Water at 6 bar passes down through this fixed core of a hose swivel on a washing robot, while a brass body turns round it on two ball bearings. Heights are in mm from the top of the post below, which is 22 across with a G3/8 inside thread 11 deep: a 25 x 37 x 7 bearing sits from 12 to 19 and comes on from below, a 15 x 32 x 9 bearing from 29.5 to 38.5 comes on from above, and a seal bore of 11.5 runs from 42.5 to 48.3. A 5 mm pin in the body, at 24.25, reaches in from a 32 bore to a radius of 11 and must park the body roughly rearward wherever the pipe thread tightens. The hose puts 30 N m of bending on it; 300 a year.

The weakest section is the relief above the pipe thread, 14.6 mm across with a 5 mm water bore. It sees 30,000 / 301 = 100 MPa, which 303 stainless carries, and 303 turns well and stands constant water.

A collar 31.4 mm across separates the bearings and gives each a shoulder. The hexagon that tightens the spindle is 19.05 across flats, 22 over its corners, so the lower bearing passes over it. Four blind holes round the collar, 5.2 mm wide and 5.5 deep, mean that one is always within 45 degrees of rearward.

The nose is 11.1 mm, 0.2 clear of the seal bore all round, so only the O-ring touches. Its 8.3 mm groove squeezes a 2 mm ring by a fifth. Upper journal, collar and nose are turned from one end, the lower journal and thread from the other. The hexagon is milled and the lock holes are drilled in a jig.

The part in CadQuery (millimetres):

```python
"""Swivel spindle. The lower bearing passes over the hexagon. However the pipe thread ends up, one of the collar's blind holes parks the body within 45 degrees of rearward."""

from math import radians, sqrt, tan
import cadquery as cq

G38 = (16.662, 1.337)
BEARING = {"6800": (10, 19, 5), "6901": (12, 24, 6), "6001": (12, 28, 8), "6002": (15, 32, 9), "6805": (25, 37, 7)}
LEAD_IN = 0.5
JIG_POINT = tan(radians(31))  # the point of a twist drill, by its radius
POST_TAP = 11
SPINDLE_AF = 19.05
SPINDLE_BORE = 5
SPINDLE_HEX = 6.5
BODY_RISE = 9
STACK, STACK_GAP, SPINDLE_COLLAR = 3, 10.5, 31.4  # where the bearings begin above the body's mouth, and the collar between them
LOWER = BEARING["6805"]
UPPER = BEARING["6002"]
COLLAR_H = STACK + LOWER[2]
STACK_TOP = COLLAR_H + STACK_GAP + UPPER[2]
NOSE_D = 11.1
SPINDLE_TOP = 38.5
O_RING_H = 35.5
O_RING_GROOVE = (8.3, 2.65)
LOCK_TURN = 135
LOCK_H, LOCK_HOLE, LOCK_HOLES = COLLAR_H + STACK_GAP / 2, (5.2, 5.5), 4
SPINDLE_STEPS = [(d, BODY_RISE + h, *edge) for d, h, *edge in (
    (18.5, STACK - LEAD_IN), (LOWER[0] + 0.01, COLLAR_H, LEAD_IN), (28, COLLAR_H + 0.5), (SPINDLE_COLLAR, COLLAR_H + STACK_GAP - 0.5, 0.3), (19.5, COLLAR_H + STACK_GAP),
    (UPPER[0] + 0.01, STACK_TOP + LEAD_IN, LEAD_IN), (NOSE_D, O_RING_H - O_RING_GROOVE[1] / 2), (O_RING_GROOVE[0], O_RING_H + O_RING_GROOVE[1] / 2), (NOSE_D, SPINDLE_TOP, 0.5))]
SPINDLE_TAIL = [(G38[0], -2.65, 1), (14.6, 0)]


def stepped(start, steps):
    """Radius and height of each corner along a shaft; a step's chamfer breaks its free edges, but not those of a groove."""
    points = []
    grooves = [k for k in range(1, len(steps) - 1) if all(steps[n][0] > steps[k][0] for n in (k - 1, k + 1))]
    for k, (d, end, *edge) in enumerate(steps):
        c = edge[0] if edge else 0
        first, last = (c if not 0 <= n < len(steps) or n not in grooves and d - steps[n][0] > 2 * c else 0 for n in (k - 1, k + 1))
        points += [(d / 2 - first, start)] * bool(first) + [(d / 2, start + first), (d / 2, end - last)] + [(d / 2 - last, end)] * bool(last)
        start = end
    return points


def turned(outside):
    """A solid shaft from the corners of its outside."""
    points = outside + [(0, outside[-1][1]), (0, outside[0][1])]
    return cq.Workplane("XZ").polyline(points).close().revolve(360, (0, 0, 0), (0, 1, 0))


def lock_drill(d, depth, point):
    """A drill that enters the collar along the x axis."""
    r, z = SPINDLE_COLLAR / 2, BODY_RISE + LOCK_H
    return (
        cq.Workplane("XZ")
        .polyline([(r + 1, z), (r + 1, z + d / 2), (r - depth, z + d / 2), (r - depth - d / 2 * point, z)])
        .close()
        .revolve(360, (0, z, 0), (1, z, 0))
    )


result = (
    cq.Workplane("XY")
    .polygon(6, 2 * SPINDLE_AF / sqrt(3))
    .extrude(SPINDLE_HEX)
    .union(turned(stepped(SPINDLE_HEX, SPINDLE_STEPS)))
    .union(turned(stepped(1 - POST_TAP, SPINDLE_TAIL)))
    .cut(cq.Workplane("XY").circle(SPINDLE_BORE / 2).extrude(100, both=True))
)

drill = lock_drill(*LOCK_HOLE, point=JIG_POINT)
for k in range(LOCK_HOLES):
    result = result.cut(drill.rotate((0, 0, 0), (0, 0, 1), LOCK_TURN + k * 360 / LOCK_HOLES))
```
